Please design the horizontal arm that carries a torch mast clear of a turning table. It runs between two steel parts and is welded to both.

At one end is a flat foot plate, 64 × 36 mm; its face is the datum. It has an 8 mm vent hole on your axis, which lies 13.5 mm above the plate's lower edge. At the other end is a clamp, a steel cylinder of 28 mm diameter and 32 mm height. Its axis stands upright, parallel to the plate, 140 mm out.

A knock of 150 N on the mast, up to 416 mm above your axis, can come from front, back or side. The arm should be light, since it tilts with the head. Paint follows welding. Annual quantity 300.

A knock from front or back bends the arm with 150 N × 416 mm = 62 N m, and one from the side twists it by the same amount. The side knock also bends it at the foot, with 150 N × 140 mm = 21 N m. A round tube suits both, and S235 welds without fuss.

I choose 25 × 2.5 mm tube. Its section modulus is 906 mm³, so a knock from front or back gives 69 MPa. One from the side gives 34.4 MPa of shear and 23.2 MPa of bending, equivalent to √(23.2² + 3 × 34.4²) = 64 MPa. Both are well under the 235 MPa yield. At 25 mm it also stays within the clamp's 32 mm height, which leaves room for a weld above and below.

The tube is sawn to 132 mm and its outer end is coped to a 14 mm radius. At mid-width the cope is 126 mm from the foot plate, where it meets the clamp's surface. It wraps the cylinder for about 11 mm to either side, so the clamp locates itself square to the arm before welding. The foot end is left plain and square. Below it the foot plate has only 1 mm to spare, so the weld is small there. Even a 1 mm fillet all round, with a 0.7 mm throat, has a section modulus of π × 12.5² × 0.7 = 344 mm³ and sees about 180 MPa, under the 208 MPa that a fillet weld in S235 may take.

The model, in FreeCAD:

```python
"""Post."""

import FreeCAD as App
import Part
from FreeCAD import Vector

HOUSING_L = 194
ROD_X = 243
POST_D = 25
POST_WALL = 2.5
POST_FOOT_T = 6
POST_REACH = ROD_X - HOUSING_L / 2 - POST_FOOT_T
ELBOW_D = 28
POST_L = POST_REACH - 8

X = Vector(1, 0, 0)
post = Part.makeCylinder(POST_D / 2, POST_L, Vector(0, 0, 0), X)
bore = Part.makeCylinder(POST_D / 2 - POST_WALL, POST_L + 2, Vector(-1, 0, 0), X)
post = post.cut(bore)

# coped for the clamp
cope = Part.makeCylinder(ELBOW_D / 2, 2 * POST_D, Vector(POST_REACH, 0, -POST_D))
post = post.cut(cope)

result = post
Part.show(result)
```
